A scroll pump's orbiting parts and offset crank pin pull on its shaft with about 1.4 kg mm of unbalance. This weight opposes them; a trim weight 63 mm further back adds 0.5 kg mm on the pin's side to cancel the couple. Distances in mm from the shaft collar's rear face.
- Shaft 14.99, with a 5 x 5 x 12 key, 2 proud, on the pin's side.
- A shim and the main bearing's inner ring follow 16 behind; a nut clamps the stack.
- Scroll hub: 42 diameter, centred 2 toward the key, its end 0.5 ahead.
- Round the weight: a fixed 63 bore, closed by a wall 12 ahead.
- Fixed bearing nose: 43 diameter, 11 behind, with a 30 bore.
- 3,200 rpm, in room air.
- 5,000 a year.

Together the orbiting parts and the trim weight ask for 1.4 + 0.5 = 1.9 kg mm opposite the key. A half disc of 30 mm radius gives the most moment for its thickness and turns 1.5 mm inside the 63 mm bore.

The disc is 9.7 mm thick and clears the bearing nose by 1.3 mm. From its edge an 8 mm wide rim reaches 10.5 mm forward round the scroll's hub. This moves the weight's centre about 4 mm toward the scroll, so less trim weight is needed. The sum is 2/3 × [(30³ - 12.5³) × 9.7 + (30³ - 22³) × 10.5] = 276,000 mm⁴, which at 6.9 g/cm³ makes 1.9 kg mm.

A 25 mm boss passes through the nose's 30 mm bore to the shim and makes up the 16 mm clamped length.

Rim, disc and boss are levels of one outline without undercuts. Heavy sintered steel is pressed to that shape, keyway included.

The part in CadQuery (millimetres):

```python
"""Counterweight."""

import cadquery as cq

BEARING = (15, 35, 11)
WEIGHT_R = 30
WEIGHT_HUB_R = 12.5
WEIGHT_L = 16
WEIGHT_T = 9.7
WEIGHT_RIM = (22, 10.5)
SLIP = 0.05
WEIGHT_KEY = (5, 12, 3)

bore = BEARING[0]
width, _, depth = WEIGHT_KEY
rim_r, rim_h = WEIGHT_RIM
key_h = bore / 2 + width - depth + 0.3

# Half a disc round a keyed hub; it lies opposite the key.
weight = (
    cq.Workplane("XY", origin=(0, 0, -WEIGHT_T))
    .moveTo(-WEIGHT_R, 0)
    .threePointArc((0, -WEIGHT_R), (WEIGHT_R, 0))
    .lineTo(WEIGHT_HUB_R, 0)
    .threePointArc((0, WEIGHT_HUB_R), (-WEIGHT_HUB_R, 0))
    .close()
    .extrude(WEIGHT_T + rim_h)
    .edges("|Z")
    .fillet(2)
)

# its rim reaches forward round the scroll's hub, its boss back to the main bearing
weight = weight.cut(cq.Workplane("XY").circle(rim_r).extrude(rim_h))
weight = weight.union(
    cq.Workplane("XY", origin=(0, 0, -WEIGHT_T)).circle(WEIGHT_HUB_R).extrude(WEIGHT_T - WEIGHT_L)
)

weight = (
    weight
    .cut(cq.Workplane("XY").circle((bore + SLIP) / 2).extrude(-WEIGHT_L))
    .cut(cq.Workplane("XY").center(0, key_h / 2).rect(width, key_h).extrude(-WEIGHT_L))
    .edges("|Z")
    .edges(cq.selectors.BoxSelector((-width, 1, -WEIGHT_L), (width, key_h + 1, rim_h)))
    .fillet(0.4)
)

result = weight
```
